The slewing ring of a demolition machine sits on a round plate, 456 mm across, on top of a folded box frame that is only 360 mm wide. The plate overhangs on both sides, and I need a support under it at three places a side, 75 mm apart.

Datum: the frame's centre line and the floor. The frame's top and the plate's underside are at 405 mm. The frame's side wall is at 180 mm, and the bend between top and wall has an outside radius of 33 mm. The ring's inner screws are on a 400 mm circle. Turret and boom put up to 13 kN·m of tilting moment on the ring.

A rubber track runs beside the frame, from 190 mm outward, with its lugs at 350 mm height; keep clear of it. Expect mud and spray. 900 a year.

The moment across the 400 mm screw circle is 13 / 0.4 = 33 kN a side, so 11 kN for each of three supports, acting 20 mm outside the wall. That is a small bracket, and a flat piece of 15.9 mm S355, laser-cut and welded on edge, does it. A folded or cast bracket would add nothing.

Its inner edge follows the frame's 33 mm bend, so the load goes into wall and bend by contact and weld along the whole curve. It starts at 164 mm, where the gap under the plate is about 5 mm; further in, the tip would be too thin to weld.

At the wall it is 39 mm deep: 11 kN × 20 mm on 15.9 × 39² / 6 gives 55 MPa. The outer end stops at 210 mm, beyond the screws but within the plate's edge. The underside rises from 366 to 395 mm, which keeps it at least 16 mm above the track lugs.

The model, in FreeCAD:

```python
"""Seat gusset."""

import math
import FreeCAD as App
import Part
from FreeCAD import Vector

T8 = 7.94
T16 = 15.88
FRAME_HALF = 180
FRAME_TOP = 405
FRAME_BEND = 25


def make_seat_gusset():
    """Stands on the frame's bend and carries the seat's overhang to the side wall."""
    r = FRAME_BEND + T8
    z = -T16 / 2
    left = FRAME_HALF - 16
    bottom = FRAME_TOP - r - 6

    # The frame's bend, from the gusset's left edge round to the frame's side
    centre = Vector(FRAME_HALF - r, FRAME_TOP - r, z)
    angle = math.acos((left - centre.x) / r)
    start = centre + Vector(r * math.cos(angle), r * math.sin(angle), 0)
    middle = centre + Vector(r * math.cos(angle / 2), r * math.sin(angle / 2), 0)
    end = centre + Vector(r, 0, 0)
    bend = Part.Arc(start, middle, end).toShape()

    sides = Part.makePolygon([
        end,
        Vector(FRAME_HALF, bottom, z),
        Vector(FRAME_HALF + 8, bottom, z),
        Vector(FRAME_HALF + 30, FRAME_TOP - 10, z),
        Vector(FRAME_HALF + 30, FRAME_TOP, z),
        Vector(left, FRAME_TOP, z),
        start,
    ])
    profile = Part.Face(Part.Wire([bend] + sides.Edges))
    return profile.extrude(Vector(0, 0, T16))


result = make_seat_gusset()
Part.show(result)
```
